This piece closes one end of a terminal module and clips it to a TH35 rail: 34.7 to 35.3 wide, lips 1 thick, panel 7.5 behind their front. The same piece serves both ends, 40,000 a year. Widths are from the rail's middle, heights from the front of the lips.

- The tray's end face lies 4.0 inside the module's end. Its outline has corners at (±20.75, 3.9), (±22.2, 10.8) and (±22.2, 17.6), radii 0.7, 9.2 and 1.8.
- The board, 41.6 x 1.6 with its top at 16.5, sticks 2.1 out of the tray and needs holding closely. Terminals and a header stand on it, out to ±19.75 and to 0.3 from its ends.
- Two ST2.9 x 9.5 screws at (±13.25, 6.8), heads 5.5 across and 2.4 high, must not stand proud.

It snaps on by hand and is released from the front with a screwdriver. We cannot make springs. A pulled wire can lift one foot with 27 N. Service is -20 to +50 °C, flame class V-0.

With no separate spring allowed, the plate has to flex itself, so I mould it in V-0 polyamide, drawn along the rail so that the hooks need no slides.

Each foot hangs on an arm 1 mm thick and 3.4 wide that widens to the full 4.6 mm plate at its root. The recess is 35.5 mm across and the hooks reach about 1 mm behind the lips. A ramp on each hook wedges the lip against a pad. A stop 1.1 mm above the arm keeps the screwdriver from overbending it.

The face is 1.8 mm thick and cored behind. A rim 0.6 mm deep laps the tray, and grooves hold the board's corners with 0.1 mm of play. The screw heads sit in recesses 3 mm deep.

The 27 N lift is missed. At 12.5 N the root already sees 12.5 x 4.7 / 0.77 = 76 MPa, about the yield of dry polyamide. Moist, as in service, it yields near 40 MPa, so a foot holds only about 6.5 N. To hold 27 N the root needs 27 x 4.7 / 40 = 3.2 mm³, which takes an arm 2 mm thick, and that would double the strain at every snap. I have no cure within the brief, so the module must be held during a pull test, and in use its wires must be tied down beside it so that no pull reaches the feet. The lead engineer has to choose: accept tied wires as a condition of use, or allow a separate foot with a bought spring.

The part in build123d (millimetres):

```python
"""End plate. Heights run from the back of the feet: the front of the rail's lips lies at z = 6.6."""

from build123d import *

DRAFT = 0.5
PLAY = 0.1  # a side, on mouldings
PLATE_T, PLATE_WALL, PLATE_TOP = 4.6, 1.8, 23.3
SIDE_Y, SIDE_TOP, SIDE_KNEE, SIDE_R = 23, 25, 17.3, 2.6
BELLY_Y, BELLY_Z = 21.4, 9.7
RIM, RIM_LAP = 0.6, 0.6
LIP_Y = 20
LEDGE_Y = 19.5
SCREW_Y, SCREW_Z = 13.25, 13.4
SINK_W, SINK_H, SINK_DEPTH, CLEAR_D = 7, 6.2, 3, 3.2
PANEL_W, PANEL_H, PANEL_Z = 12, 5.4, 18.7
BOARD_W = 41.6
BOARD_T = 1.6
BOARD_TOP = 23.1
RAIL_Z, RECESS_Y, HOOK_Y, HOOK_Z = 6.6, 17.75, 16.45, 3.7
GRIP_Y, GRIP_Z, RAMP_END = 17.3, 5.65, (16.8, 4.9)  # the hook's ramp wedges the lip of a rail from 34.7 wide against the pad
ARM_ROOT, ARM_Z, ARM_T, ARM_W, ARM_STOP, NECK_Y = 12, 7, 1, 3.4, 9.1, 19
GUSSET_Y = 14.5
FOOT_Y, FOOT_H, FOOT_LIP = 22.8, 4.4, 1.3
INNER_FACE = Plane((PLATE_T, 0, 0), x_dir=(0, -1, 0), z_dir=(-1, 0, 0))


def both_sides(*points):
    return [*points, *[(-u, v) for u, v in reversed(points)]]


def corners(sketch, *points):
    return [sketch.vertices().sort_by_distance((*p, 0))[0] for p in points]


def trough(inset):
    """The plate's outline above its feet, set in all round."""
    with BuildSketch() as section:
        Polygon(*both_sides((BELLY_Y, BELLY_Z), (SIDE_Y, SIDE_KNEE), (SIDE_Y, SIDE_TOP)), align=None)
        if inset:
            offset(amount=-inset, kind=Kind.INTERSECTION)
        fillet(section.vertices().group_by(Axis.Y)[1], 10 - inset)
        fillet(section.vertices().group_by(Axis.Y)[-1], SIDE_R - inset)
        fillet(section.vertices().group_by(Axis.Y)[0], 0.7)
    return section.sketch


def board_room(play):
    """The two board grooves and the opening between the lips."""
    with BuildSketch() as room:
        with Locations((0, BOARD_TOP - BOARD_T / 2)):
            Rectangle(BOARD_W + 2 * play, BOARD_T + 2 * play)
            Rectangle(2 * LIP_Y, 5, align=(Align.CENTER, Align.MIN))
    return room.sketch


def shoes():
    """The lower part of both feet: rail hook, curved lead-in and screwdriver lip."""
    crotch = (19.3, 1.7)
    with BuildSketch() as shoe:
        with BuildLine():
            lip = Polyline((19.6, 0), (FOOT_Y, 0), (FOOT_Y - 0.2, 2.2), (FOOT_Y, FOOT_H), (FOOT_Y - FOOT_LIP, FOOT_H), crotch)
            hook = Polyline((GRIP_Y + 0.5, GRIP_Z), (GRIP_Y, GRIP_Z), RAMP_END, (HOOK_Y, HOOK_Z))
            RadiusArc(lip @ 1, hook @ 0, 7)
            RadiusArc(hook @ 1, lip @ 0, -4.2)
        make_face()
        fillet(corners(shoe, (FOOT_Y, 0), (FOOT_Y, FOOT_H), (FOOT_Y - FOOT_LIP, FOOT_H)), 0.4)
        fillet(corners(shoe, crotch, RAMP_END, (HOOK_Y, HOOK_Z)), 0.8)
        mirror(about=Plane.YZ)
    return shoe.sketch


def spring_arms():
    """Each arm thickens to a pad that lies on the rail's lip, and turns down round the lip's edge into the shoe."""
    top, pad, groove = ARM_Z + ARM_T, (16.1, ARM_Z), [(RECESS_Y, RAIL_Z), (RECESS_Y, GRIP_Z + 0.2)]
    neck = [(18.3, 4), (NECK_Y, 5.8), (NECK_Y, top)]
    with BuildSketch() as arms:
        Polygon((ARM_ROOT, top), (ARM_ROOT, ARM_Z), pad, (17, RAIL_Z), *groove, (GRIP_Y, GRIP_Z), (GRIP_Y, 3), (18.3, 2.5), *neck, align=None)
        for points, radius in (([pad], 2.5), (groove, 0.45), (neck, 1.1)):
            fillet(corners(arms, *points), radius)
        mirror(about=Plane.YZ)
    return arms.sketch


def plate_blank():
    """The end plate's outside, with its feet; the face that shows lies at x = 0."""
    with BuildPart() as plate:
        with BuildSketch(INNER_FACE) as face:
            add([trough(0), spring_arms(), shoes()])
            # a stop over each arm keeps it from being overbent; the gap is 1.1 for the mould's blade
            Polygon(*both_sides((ARM_ROOT, ARM_Z), (ARM_ROOT, BELLY_Z), (15.4, BELLY_Z), (15.9, ARM_STOP), (18.2, ARM_STOP), (19.2, BELLY_Z + 0.2)), align=None)
            fillet(corners(face, *both_sides((ARM_ROOT, ARM_Z + ARM_T), (ARM_ROOT, BELLY_Z))), 0.6)
            with Locations((0, PLATE_TOP)):
                Rectangle(2 * LIP_Y, 5, align=(Align.CENTER, Align.MIN), mode=Mode.SUBTRACT)
        extrude(amount=PLATE_T)
        draft(plate.faces() - plate.faces().filter_by(Axis.X), INNER_FACE, DRAFT)
        rim = plate.faces().sort_by(Axis.X)[0].edges().filter_by_position(Axis.Z, BELLY_Z, SIDE_TOP)
        fillet([edge for edge in rim if edge.center().Z > SCREW_Z or abs(edge.center().Y) > NECK_Y], 0.5)
        with BuildSketch(Plane.YZ):  # name panel
            with Locations((0, PANEL_Z)):
                Rectangle(PANEL_W, PANEL_H)
        extrude(amount=0.2, mode=Mode.SUBTRACT)
        with BuildSketch(Plane.YZ):
            with Locations(*both_sides((SCREW_Y, SCREW_Z))):
                SlotOverall(SINK_W, SINK_H)
        extrude(amount=SINK_DEPTH, taper=DRAFT, mode=Mode.SUBTRACT)
        with Locations(*[Plane((0, y, z), z_dir=(-1, 0, 0)) for y, z in both_sides((SCREW_Y, SCREW_Z))]):
            Hole(CLEAR_D / 2)
    return plate.part


with BuildPart() as relief:  # arms and necks are narrower than the plate and the shoes; each arm widens to its root
    with BuildSketch():
        Polygon((PLATE_T, ARM_ROOT + 0.6), (PLATE_T, SIDE_Y), (ARM_W, SIDE_Y), (ARM_W, GUSSET_Y), align=None)
        mirror(about=Plane.XZ)
    extrude(amount=ARM_Z + ARM_T + PLAY)
    with BuildSketch(Plane.YZ):
        add(shoes())
    extrude(amount=PLATE_T, mode=Mode.SUBTRACT)
with BuildPart() as coring:  # behind the face, with close grooves for the board's corners
    with BuildSketch(INNER_FACE):
        add(trough(PLATE_WALL))
        with Locations((0, 11.4)):
            RectangleRounded(20, 5.6, 1)
        with Locations(*both_sides((SCREW_Y, SCREW_Z))):
            Circle(SINK_W / 2 + 1.2, mode=Mode.SUBTRACT)
        with Locations(*both_sides((SIDE_Y, BOARD_TOP))):
            Rectangle(2 * (SIDE_Y - LEDGE_Y), 6, mode=Mode.SUBTRACT)
        add(board_room(PLAY))
    extrude(amount=PLATE_T - PLATE_WALL)
    draft(coring.faces() - coring.faces().filter_by(Axis.X), INNER_FACE, DRAFT)
with BuildPart() as plate:
    add(plate_blank())
    add([relief.part, coring.part], mode=Mode.SUBTRACT)
    with BuildSketch(Plane.YZ.offset(PLATE_T)):  # the tray's seat inside the rim
        add(trough(RIM))
    extrude(amount=-RIM_LAP, mode=Mode.SUBTRACT)

result = plate.part
```
